Three leads run through a drone's hollow folding branch and must be held just beyond the hinge, so that folding does not tug on the connectors further out. They lie side by side in one row, two of 3 mm and one of 2 mm, with the row's centre 1.5 mm off the axis of a smooth 21 mm bore. The last 18 mm of that bore, up to its open outer end, are free. The leads arrive with their plugs already fitted, the larger 10.2 × 5.2 mm, and the part has to go on after them. It sees vibration and damp, and 1,200 are used a year.

The plugs are wider than the row of leads, so a closed ring could not be threaded on. I cut a flat disc of EPDM, 6 mm thick, with an 8 × 3 mm slot for the row and a 1 mm slit from the slot to the rim. The disc opens, goes over the leads and is pushed into the bore.

Its 21.6 mm diameter is 0.6 mm over the bore. That shortens the rim by π × 0.6 = 1.9 mm, more than the slit's width, so the slit closes and the rubber presses on the leads. The slot sits 1.5 mm off centre, in line with the row, so the leads run straight. With one constant outline through its thickness, the part can be cut from 6 mm sheet by water jet, with no tool of its own. A knife die won't do: the slit would need two blades 1 mm apart, and the sliver between them, six times as deep as it is wide, would jam.

The model, in build123d:

```python
"""Cable bush. It is slit to go over the three wires, and closes on them in the bore."""

from build123d import *

PIN_OFF = 7.5
ROLLER_D = 15
WIRE_OFF = PIN_OFF - ROLLER_D / 2 - 1.5
BUSH_D = 21.6
BUSH_SLOT = (8, 3)
BUSH_SLIT = 1
BUSH_T = 6

with BuildPart() as bush:
    with BuildSketch():
        Circle(BUSH_D / 2)
        with Locations((0, WIRE_OFF)):
            SlotOverall(*BUSH_SLOT, mode=Mode.SUBTRACT)
            Rectangle(BUSH_SLIT, BUSH_D, align=(Align.CENTER, Align.MIN), mode=Mode.SUBTRACT)
    extrude(amount=BUSH_T)

result = bush.part
```
